Background: the rear ball caster of a small robot must give way by 11 mm at the foot of a ramp. This arm carries it. Five a year, indoors.

Heights are from the base plate's top, distances rearward from the hinge pin.
- Pin: 1.8 up. The hinge's free leaf stands upright with its back at 1.8; two M3 holes, 16 apart, 9.5 above the pin.
- Fixed M4 post at 60, with a nut 3.2 high on the plate as the arm's rest. The post also guides the arm sideways.
- Spring round the post, 8 outside, 18.5 long when fitted, under a cap 34.5 up.
- Caster centred at 95: flange's top face 13.5 below the plate's top, cup 24 diameter and 12 high above it, three M3 holes on a 36 circle, one toward the hinge.
- Plate opening, measured from the ball: ±7 wide 26 ahead, widening to ±17.5 at 4 ahead, then ±25 to 27 behind.
- Up to 14 N at the ball; swing 6.6 degrees.

The caster hangs below the plate and the hinge sits above it, so the arm is a beam with a deep boss at one end. At five a year I print it in ABS. It prints on its flat top: the layers run along the beam and only the two small hinge holes overhang.

The rest nut and the spring set the beam's underside and top, 12.8 mm apart. It is 25 wide, like the hinge. Bending peaks at the post: 14 N × 35 mm = 490 N mm on 20.5 mm of net width, under 1 MPa.

At full swing the top of the post's hole moves about 2 mm toward the hinge. The hole is therefore a slot, 4.5 wide to guide the post and 8 long, set 1 mm rearward.

The boss is a 31 mm circle with three lobes under the screws, which passes the tapered opening. Its 24.4 bore takes the cup. Five 4 mm holes, 6.5 deep, take heat-set inserts, because screws cut straight into ABS would wear with refitting.

The part in CadQuery (millimetres):

```python
"""Caster arm. The caster's flange lies on z = 0 with its centre at the origin, and the hinge on the arm's front end, toward -y.

Sizes that end in _Y count from the robot's middle; ARM_PIN_Z, ARM_UNDER and ARM_TOP count from the floor.
"""

import math
import cadquery as cq

SIDES = (-1, 1)


def ring(d, count, start):
    return [(d / 2 * math.cos(a), d / 2 * math.sin(a)) for a in (math.radians(start + 360 * k / count) for k in range(count))]


M4_CLEAR = 4.5
M2, M3, M4 = 2, 3, 4
LEAD_IN = 0.5
LOWER_Z, LOWER_T = 20, 3  # ground clearance and thickness
LOWER_TOP = LOWER_Z + LOWER_T
SHEET_CORNER = 3  # radius where the lobes meet the boss's circle
NUTS = {M2: (4, 1.6), M3: (5.5, 2.4), M4: (7, 3.2)}  # ISO 4032
INSERT_D = 4
INSERT_HOLE_L = 6.5
HINGE_L = 25
KNUCKLE = 3.6
HINGE_HOLE_OUT, HINGE_HOLE_PITCH = 9.5, 16
HINGE_HOLES = [(s * HINGE_HOLE_PITCH / 2, HINGE_HOLE_OUT) for s in SIDES]
CASTER_Y = 130
CASTER_CUP = 24
CASTER_CUP_H = 12
CASTER_OUT = 9.5
CASTER_CIRCLE = 36
CASTER_SCREWS = ring(CASTER_CIRCLE, 3, 270)
CASTER_BOSS, CASTER_LOBE, CASTER_BORE = 31, 10, CASTER_CUP + 0.4
ARM_PIN_Y, ARM_PIN_Z = 35, LOWER_TOP + KNUCKLE / 2
ARM_UNDER, ARM_TOP = LOWER_TOP + NUTS[M4][1], 39  # unloaded, it lies on the nut of its spring's post
ARM_POST_Y, ARM_SLOT = 95, 3.5  # the post also takes the arm's side loads


def caster_boss(height):
    boss = cq.Workplane("XY").circle(CASTER_BOSS / 2).extrude(height)
    lobe = (
        cq.Workplane("XY")
        .center(CASTER_CIRCLE / 4, 0)
        .slot2D(CASTER_CIRCLE / 2 + CASTER_LOBE, CASTER_LOBE)
        .extrude(height)
    )
    for k in range(len(CASTER_SCREWS)):
        boss = boss.union(lobe.rotate((0, 0, 0), (0, 0, 1), 360 * k / len(CASTER_SCREWS)))
    return (
        boss.edges("|Z")
        .filter(lambda e: math.hypot(e.Center().x, e.Center().y) < CASTER_CIRCLE / 2)
        .fillet(SHEET_CORNER)
        .rotate((0, 0, 0), (0, 0, 1), 270)
    )


def arm_inserts():
    """The holes of the arm's five inserts: three for the caster, two for the hinge."""
    caster = cq.Workplane("XY").pushPoints(CASTER_SCREWS).circle(INSERT_D / 2).extrude(INSERT_HOLE_L)
    hinge = (
        cq.Workplane("XZ", origin=(0, root, ARM_PIN_Z - CASTER_OUT))
        .pushPoints(HINGE_HOLES)
        .circle(INSERT_D / 2)
        .extrude(-INSERT_HOLE_L)
    )
    return caster, hinge


root = ARM_PIN_Y + KNUCKLE / 2 - CASTER_Y
beam = cq.Workplane("XY", origin=(0, root, ARM_UNDER - CASTER_OUT)).box(
    HINGE_L, -root, ARM_TOP - ARM_UNDER, centered=(True, False, False)
)
post_slot = (
    cq.Workplane("XY")
    .center(0, ARM_POST_Y + 1 - CASTER_Y)
    .slot2D(ARM_SLOT + M4_CLEAR, M4_CLEAR, 90)
    .extrude(ARM_TOP)
)
arm = (
    caster_boss(ARM_TOP - CASTER_OUT)
    .union(beam)
    .cut(post_slot)
    .faces("<Z")
    .workplane(origin=(0, 0, 0))
    .cskHole(CASTER_BORE, CASTER_BORE + 2 * LEAD_IN, 90, depth=CASTER_CUP_H + LEAD_IN)
)
for holes in arm_inserts():
    arm = arm.cut(holes)

result = arm
```
